Heat has to get round the corners of a square oven chamber. Plate heaters, 90 x 200 mm, sit on its two side walls only; roof and floor must be warmed too. Your piece takes one corner, and one design should serve all four: 2,400 a year.

Measure from the chamber's axis. Aluminium strips already lie on the walls, with their outer faces at 120.3 and their widths spanning 25 to 75 from the centrelines. Each wall has M6 weld studs at 50 from its centreline and 28 either side of the heater's middle, with flanges of 7.5 diameter. Nuts and springs clamp the stack with 600 N per stud.

The piece is fitted sideways, toward the side wall, when all studs are already in place. Stiffening hoops leave 120 mm along the axis. About 30 W passes through each piece when the oven holds its top temperature, with the metal at up to 300 °C.

Conductivity decides the material. 1050 aluminium carries about 15 times as much heat as stainless, and this soft grade folds easily. The blank is laser cut from 3 mm sheet and bent once, with a 4 mm inside radius.

It is 104 wide, which leaves 8 mm to each hoop. At 30 W the temperature falls by 30/(230 x 0.104 x 0.003) = 420 K/m, or 0.4 K per mm.

The side leg reaches to 2 mm from the wall's centreline, so two angles back nearly the whole heater with a 4 mm gap between them. The other leg ends at 25, and so covers the full width of the strip beneath.

Sideways fitting shapes the stud openings. The side wall's studs point along the fitting movement and enter plain 8 mm holes. Those of roof or floor stand across it, so that leg has two 8 mm slots, open at its edge. Everything is symmetrical about the middle of the width, so the same piece turns to fit any corner.

The part in build123d (millimetres):

```python
"""Spreader angle. Carries the heat round a corner of the chamber, whose axis is z. Its slotted leg slides onto the studs of roof or floor."""

from build123d import *

X, Y, Z = Vector(1, 0, 0), Vector(0, 1, 0), Vector(0, 0, 1)
SIDES = (-1, 1)
SHEET = 1.2
OPENING = 228.6
WALL = 3
HALF_OUT = OPENING / 2 + WALL
STUD_HOLE = 8  # passes the flange of an M6 weld stud
BRACE_PITCH = 56
BRACE_UP = 50
SPREADER_W = 50
SPREADER_T = 3
ANGLE_L, ANGLE_T, ANGLE_R, ANGLE_GAP = 104, 3, 4, 4
SPREADER_OUT = HALF_OUT + SPREADER_T
ANGLE_OUT = SPREADER_OUT + ANGLE_T


def seat(point, way=Z, across=None):
    """A place whose z axis points along way and whose x axis lies along across."""
    return Plane(origin=point, x_dir=across, z_dir=way).location


def slab(xs, ys, zs, mode=Mode.ADD):
    with Locations((min(xs), min(ys), min(zs))):
        Box(*(abs(b - a) for a, b in (xs, ys, zs)), align=Align.MIN, mode=mode)


def holes(points, way, d, depth=5):
    with Locations(*[seat(p, way) for p in points]):
        Hole(d / 2, depth)


def flange(a, b, inward, up, height, t=SHEET, radius=None, mitre=(0, 0), ears=0):
    """A square bend and its leg along the outside edge a-b. The face it is folded from lies toward inward.
    mitre cuts the leg's ends back; ears lengthen them to close a box corner."""
    a, b, outer = Vector(a), Vector(b), (radius or t) + t
    along, length = (b - a).normalized(), (b - a).length
    with BuildPart() as fold:
        with BuildSketch(Plane(a + (inward + up) * outer, x_dir=inward, z_dir=inward.cross(up))):
            Circle(outer)
            Circle(outer - t, mode=Mode.SUBTRACT)
            Rectangle(outer, outer, align=Align.MAX, mode=Mode.INTERSECT)
        extrude(amount=length, dir=along)
        with BuildSketch(Plane(a, x_dir=along, z_dir=along.cross(up))):
            Polygon((-ears, outer), (length + ears, outer), (length + ears - mitre[1], height), (mitre[0] - ears, height), align=None)
        extrude(amount=t, dir=inward)
    return fold.part


edge = BRACE_UP - SPREADER_W / 2
with BuildPart() as angle:
    slab((SPREADER_OUT, ANGLE_OUT), (ANGLE_GAP / 2, SPREADER_OUT - ANGLE_R), (-ANGLE_L / 2, ANGLE_L / 2))
    add(flange(*[(ANGLE_OUT, ANGLE_OUT, s * ANGLE_L / 2) for s in SIDES], -Y, -X, ANGLE_OUT - edge, ANGLE_T, ANGLE_R))
    holes([(ANGLE_OUT, BRACE_UP, s * BRACE_PITCH / 2) for s in SIDES], X, STUD_HOLE)
    with BuildSketch(Plane.XZ.offset(-ANGLE_OUT)):
        with Locations(*[(edge, s * BRACE_PITCH / 2) for s in SIDES]):
            SlotCenterToCenter(SPREADER_W, STUD_HOLE)
    extrude(amount=ANGLE_T, mode=Mode.SUBTRACT)

result = angle.part
```
